We need the toothed wheel that a hardened steel worm drives at 100:1. Zero is the wheel's mid-plane on its axis.

- Worm: axis 30 mm away at right angles, one right-hand start, axial pitch 1.573, pitch radius 4.97, outside radius 5.47, 20° flanks, thread 0.62 thick at the pitch line. Keep 0.12 mm backlash.
- Shaft: 28.04 mm seat for a press fit, with a shoulder at +8 mm. A 5 x 5 x 14 key, centred on zero, stands up to 16 mm from the axis.
- Room: 27 mm radius inside the case; bearings begin 10.5 mm each side.

At 15 Nm the teeth take 600 N, in either direction, sliding at 0.73 m/s in oil. It must run 5,000 hours. The hobber here feeds only straight across a blank, but there is a five-axis mill. 30,000 wheels a year.

Sliding at 0.73 m/s against hard steel calls for tin bronze, so I turn the wheel from spun-cast CuSn12 tube.

With 100 teeth the pitch radius is 25.03 mm. The teeth are 0.84 mm thick at the pitch line, 0.05 more than half the pitch, because bronze is the weaker side. One tooth taking all 600 N over the 8 mm face sees 89 MPa in shear.

A face cut straight across would touch the worm at points. I throat it, so the teeth wrap 96° of the worm and bear along lines. Our hobber cannot cut that, so the gaps are milled on five axes. That takes about an hour a wheel, too dear for this volume until we have a matching hob and radial feed.

The hub is 16 mm wide and 40 mm across, leaving 3.7 mm over the keyway. Bore, locating face and throat are turned in one chucking so the teeth run true.

CAD program (CadQuery, mm):

```python
"""Wheel rim."""

from math import atan2, cos, hypot, pi, radians, sin, tan
import cadquery as cq

CORE_DRAFT = 2
CENTRES = 30
MODULE = 0.5
TEETH = 100
PRESSURE_ANGLE = 20
LEAD_ANGLE = 2.9
TOOTH_GAIN = 0.05  # the bronze teeth are thickened at the cost of the steel thread
PITCH = pi * MODULE / cos(radians(LEAD_ANGLE))
WHEEL_R = TEETH * PITCH / (2 * pi)
WORM_R = CENTRES - WHEEL_R
DEDENDUM = 1.25 * MODULE
EDGE = 0.5
RIM_BORE_R = 14
RIM_KEY = 5
RIM_KEY_TOP = 16.3
FACE_W, RIM_R, RIM_HUB_W, RIM_HUB_R = 8, 26.3, 16, 20
RIM_THROAT, WRAP = WORM_R - MODULE, 96  # radius and angle at which the teeth wrap the worm


def polar(r, angle):
    return r * cos(radians(angle)), r * sin(radians(angle))


def lean(length, angle=CORE_DRAFT):
    return length * tan(radians(angle))


def gap_flank(reach, angle, way):
    """A point of the flank that the worm's thread generates as it rolls through the wheel, at `reach` and `angle` about the worm's axis."""
    depth, z = polar(reach, angle)
    r = CENTRES - depth

    def swept(roll):
        up, along = polar(r, roll)
        thread = (PITCH / 2 - TOOTH_GAIN) / 2 + lean(WORM_R - hypot(z, CENTRES - up), PRESSURE_ANGLE)
        return radians(roll) + (thread + way * PITCH * atan2(z, CENTRES - up) / (2 * pi) - along) / WHEEL_R

    return cq.Vector(r, way * r * max(swept(step / 10) for step in range(-100, 200)), z)


sections = []
for angle in range(-WRAP // 2, WRAP // 2 + 1, WRAP // 6):
    reaches = [WORM_R + MODULE - k * DEDENDUM * cos(radians(angle)) for k in range(3)]
    rising, falling = ([gap_flank(reach, angle, way) for reach in reaches] for way in (-1, 1))
    depth, z = polar(WORM_R + DEDENDUM, angle)
    root = cq.Vector(CENTRES - depth, PITCH * angle / 360, z)
    sections.append(
        cq.Wire.assembleEdges(
            [
                cq.Edge.makeThreePointArc(*rising),
                cq.Edge.makeLine(rising[-1], falling[-1]),
                cq.Edge.makeThreePointArc(*falling[::-1]),
                cq.Edge.makeThreePointArc(falling[0], root, rising[0]),
            ]
        )
    )
gap = cq.Solid.makeLoft(sections)

throat = cq.Workplane("XZ").moveTo(CENTRES, 0).circle(RIM_THROAT).revolve(360, (0, 0, 0), (0, 1, 0))
rim = (
    cq.Workplane("XY")
    .cylinder(FACE_W, RIM_R)
    .cut(throat)
    .union(cq.Workplane("XY").cylinder(RIM_HUB_W, RIM_HUB_R))
    .cut(cq.Workplane("XY").cylinder(2 * RIM_HUB_W, RIM_BORE_R))
    .faces(">Z")
    .edges(cq.selectors.RadiusNthSelector(0))
    .chamfer(EDGE)
    .cut(cq.Workplane("XY").box(RIM_KEY_TOP, RIM_KEY, 2 * RIM_HUB_W, centered=(False, True, True)))
    .polarArray(0, 180 / TEETH, 360, TEETH)
    .cutEach(lambda loc: gap.moved(loc))
)

result = rim
```
